- Closes the sensor window in the front of a mobile robot's round cover, from inside.
- Window: 96 wide, 65 high, corners of 6 mm radius, through a 4 mm ABS wall.
- The wall's inner face has a radius of 264 mm at mid-window and widens upward at 1.4 degrees.
- A depth camera and three infrared sensors look out through it, some at a slant. The dark inside should not show.
- Nearest neighbour: the camera's face, 11 to 15 mm behind the wall's inner face.
- Wiped with disinfectant; no load but a hand's push.
- 200 a year.

Smoked acrylic lets the sensors see out and hides what lies behind. The question is how to seat it on a curved wall. A flat pane of this width would touch only at its ends. It would stand off by 56²/(2 × 264) = 5.9 mm in the middle and 1.6 mm at the window's sides, too much for glue. So the 2 mm sheet is laser cut flat and then bent hot over a form.

The pane is 112 × 81 mm, which laps the window by 8 mm all round as a bonding edge. Its corners have a 6 mm radius.

The wall is a slight cone, but the pane's outer face is a plain cylinder of 263.4 mm radius, the wall's size at the pane's lower edge. Higher up the two curves part by less than 0.1 mm, which the adhesive fills. The form lies under the 2 mm sheet, so its own radius is 261.4 mm.

The model, in build123d:

```python
"""Camera pane."""

import math
from build123d import *

CLEAR = {3: 3.4, 4: 4.5, 5: 5.5, 6: 6.6, 8: 9}  # clearance holes, ISO 273 medium


def tan(degrees):
    return math.tan(math.radians(degrees))


DRUM_R, DRUM_TOP, DRUM_DRAFT = 273.5, 420.5, 1.4
DRUM_WALL = 4
WINDOW_W, WINDOW_H, WINDOW_Z, CUT_R = 96, 65, 213, 6
PANE_T, PANE_LAP = 2, 8


def sector(outer, thickness, degrees):
    """A ring's sector about +x."""
    with BuildSketch() as section:
        with BuildLine():
            CenterArc((0, 0), outer - thickness / 2, -degrees / 2, degrees)
        trace(line_width=thickness)
    return section.sketch


def drum_radius(z):
    return DRUM_R - (DRUM_TOP - z) * tan(DRUM_DRAFT)


PANE_SIZE = (WINDOW_W + 2 * PANE_LAP, WINDOW_H + 2 * PANE_LAP)
PANE_R = drum_radius(WINDOW_Z - PANE_SIZE[1] / 2) - DRUM_WALL


def curved_panel(radius, width, height, holes=()):
    """A sheet bent about x, its outer face touching z = 0; the width is taken along its middle."""
    middle = radius - PANE_T / 2
    with BuildPart() as panel:
        with BuildSketch(Plane((0, 0, -radius), (0, 0, 1), (1, 0, 0))):
            add(sector(radius, PANE_T, math.degrees(width / middle)))
        extrude(amount=height / 2, both=True)
        fillet([e for e in panel.edges() if e.length < 2 * PANE_T], CUT_R)
        for along in holes:
            with Locations(Pos(0, 0, -radius) * Rot(math.degrees(along / middle), 0, 0) * Pos(0, 0, radius)):
                Cylinder(CLEAR[3] / 2, 4 * PANE_T, mode=Mode.SUBTRACT)
    return panel.part


result = curved_panel(PANE_R, *PANE_SIZE)
```
